The tip of a live centre supports the free end of work on a router's rotary axis. It turns with the work, but a slipping or badly drilled piece can rub on it.

- Work: 60° centre holes, in wood, stone and soft metal.
- Holder: a turning steel head with a flat nose, 24 mm across with a 1 mm chamfer, and a bore of 10.00 mm, 10.5 deep. Nothing may need tightening there.
- The tip must run true to that bore.
- Force: 500 N along the axis, and 200 N across it at the tip.
- The cutter comes close, so the point should be slimmer than the nose.
- Quantity: 500 a year.

Rubbing decides the material. I turn the point from O1 tool steel and harden it right through, so that it can be reground without losing its hard skin. Shank and cone are then ground.

The shank is 10.02 mm, a 0.02 press in the bore, and 10 long, so the shoulder seats on the nose before the shank reaches the bore's end. That shoulder carries the 500 N.

The body is 17 mm across, which leaves a 3.5 mm step to the nose. After 4.5 mm of cylinder the 60° cone begins and runs to a 0.6 mm flat, since a sharp tip would chip. The tip stands 18.7 mm from the shoulder, so 200 N across it bends the shank with 3.7 Nm: 38 MPa at 10 mm diameter.

The model, in FreeCAD:

```python
"""Centre point."""

from math import radians, tan

import FreeCAD as App
import Part
from FreeCAD import Vector

TIGHT = 0.02
POINT_D, POINT_L, POINT_SHANK, POINT_FLAT = 17, 4.5, 10, 0.6
CHAMFER = 0.5

POINT_TIP = POINT_L + (POINT_D - POINT_FLAT) / 2 / tan(radians(30))
SHANK_R = (POINT_SHANK + TIGHT) / 2

# Half outline (r, z), from the foot of the shank up to the tip
POINT_OUTSIDE = [
    (0, -POINT_SHANK),
    (SHANK_R - CHAMFER, -POINT_SHANK),
    (SHANK_R, -POINT_SHANK + CHAMFER),
    (SHANK_R, 0),
    (POINT_D / 2 - CHAMFER, 0),
    (POINT_D / 2, CHAMFER),
    (POINT_D / 2, POINT_L),
    (POINT_FLAT / 2, POINT_TIP),
    (0, POINT_TIP),
]

points = [Vector(r, 0, z) for r, z in POINT_OUTSIDE]
half = Part.Face(Part.makePolygon(points + points[:1]))
point = half.revolve(Vector(0, 0, 0), Vector(0, 0, 1), 360)

result = point
Part.show(result)
```
